Two halves make up each free-running front wheel of a 12 kg robotic mower, and this is the half that faces the wheel's bent arm. The wheel rolls on wet lawn and paving with its axle 45 mm above the ground, and may take the mower's whole 118 N when it lands on one corner. From the wheel's middle plane, where the halves meet, a 608 bearing (8 x 22 x 7) sits from 15 to 22 mm, the arm begins at 32 mm, and the opposite half brings five 2.9 x 9.5 mm screws on a radius of 22 mm, with their heads seated 2.5 mm beyond the plane and an inner wall of 42 mm radius at the joint. Yearly need: 60,000.

A wide wheel rolls over turf without cutting in, so this half is 25 mm wide with a 10 mm radius at its outer edge. PP-GF30 stands water and wear; injection moulding makes tread, bearing seat and bosses together.

The half is a 3 mm shell, hollow and open at the joint. Only the tread is thicker, 4.6 mm, because the root of the joint's ring runs along its inside; it cools last and sets the moulding cycle. The bearing seat is 0.1 mm tight at its shoulder and widens outward for draft. Half of 118 N on a 22 x 7 seat is only 0.4 MPa, so the press fit is not at risk from load.

Five bosses reach to the joint plane, and each screw has 7 mm of thread in them. A ring stands 2 mm past the plane and enters the opposite half with 0.3 to 0.4 mm of clearance. It guides the halves together but does not line them up: the screws, in 3.3 mm holes, stop a shift at 0.2 mm, before the ring touches. So the screws must be tightened with a close-fitting arbor through the 18 mm bores behind both bearing seats, which brings bearings and treads into line.

The model, in build123d:

```python
"""Caster inner half."""

import math
from functools import cache
from build123d import *

BIG_PILOT = 3.2
BIG_BOSS = 8.5
SMALL_PILOT = 2.4
SMALL_BOSS = 6.5
CASTER_R = 45
CASTER_W = 50
CASTER_SCREWS, CASTER_SCREW_R, CASTER_SEAT = 5, 22, 15


def tan(degrees):
    return math.tan(math.radians(degrees))


def polar(r, degrees):
    return r * math.cos(math.radians(degrees)), r * math.sin(math.radians(degrees))


CUT = Mode.SUBTRACT


def cone(d, z0, z1, draft=0.6):
    return Solid.make_cone(d / 2, d / 2 - abs(z1 - z0) * tan(draft), abs(z1 - z0), Plane((0, 0, z0), x_dir=(1, 0, 0), z_dir=(0, 0, z1 - z0)))


def pilot(d, z0, z1):
    """A screw's pilot hole, with a lead-in at its mouth z0."""
    way = math.copysign(1, z1 - z0)
    return turned([(0, z0 - way), (d / 2 + 0.5, z0 - way), (d / 2 + 0.5, z0), (d / 2, z0 + way * 0.5), (d / 2 - abs(z1 - z0) * tan(0.5), z1), (0, z1)])


def plan(points, r=0.0):
    face = Face(Wire.make_polygon([Vector(*p) for p in points]))
    return face.fillet_2d(r, face.vertices()) if r else face


def turned(profile):
    """A profile (r, z), revolved about z."""
    return Solid.revolve(Plane.XZ * plan(profile), 360, Axis.Z)


def place(solid, spots, mode=Mode.ADD):
    """Adds a feature to the part in hand, or cuts it, at each spot."""
    with Locations(*spots):
        add(solid, mode=mode)


def boss(spots, z0, z1, size, floor=None):
    """Screw bosses from z0 to z1, cored from their tips to the floor."""
    outer, inner = {"big": (BIG_BOSS, BIG_PILOT), "small": (SMALL_BOSS, SMALL_PILOT)}[size]
    place(cone(outer + 2 * abs(z1 - z0) * tan(0.6), z0 - math.copysign(0.5, z1 - z0), z1), spots)
    place(pilot(inner, z1, z0 if floor is None else floor), spots, CUT)


CASTER_HOLES = [polar(CASTER_SCREW_R, 360 / CASTER_SCREWS * k) for k in range(CASTER_SCREWS)]


def caster_shell():
    """Half a caster wheel, from its middle at z = 0, with the drafted seat of a 608 bearing, 0.1 tight at its shoulder."""
    side, seat = CASTER_W / 2, 10.95
    with BuildSketch(Plane.XZ) as section:
        Polygon((CASTER_R, 0), (CASTER_R - 0.6, side), (11.5, side), (seat + 0.08, side - 1.2), (seat, CASTER_SEAT), (9.1, CASTER_SEAT), (9, CASTER_SEAT - 2.5), (13.8, CASTER_SEAT - 2.5),
                (14, side - 3), (CASTER_R - 3.7, side - 3), (CASTER_R - 3, 0), align=None)
        for corner, r in (((CASTER_R - 0.6, side), 10), ((CASTER_R - 3.7, side - 3), 7)):
            fillet(section.vertices().sort_by_distance(corner)[0], r)
    return Solid.revolve(section.sketch.face(), 360, Axis.Z)


@cache
def make_caster_inner():
    with BuildPart() as part:
        add(caster_shell())
        add(turned([(CASTER_R - 3.4, -2), (CASTER_R - 3.3, 0), (CASTER_R - 2, 0), (CASTER_R - 2, 14), (CASTER_R - 5, 20), (CASTER_R - 4.6, -2)]))  # pilot for the outer half
        boss(CASTER_HOLES, CASTER_W / 2 - 3, 0, "small")
    return part.part


result = make_caster_inner()
```
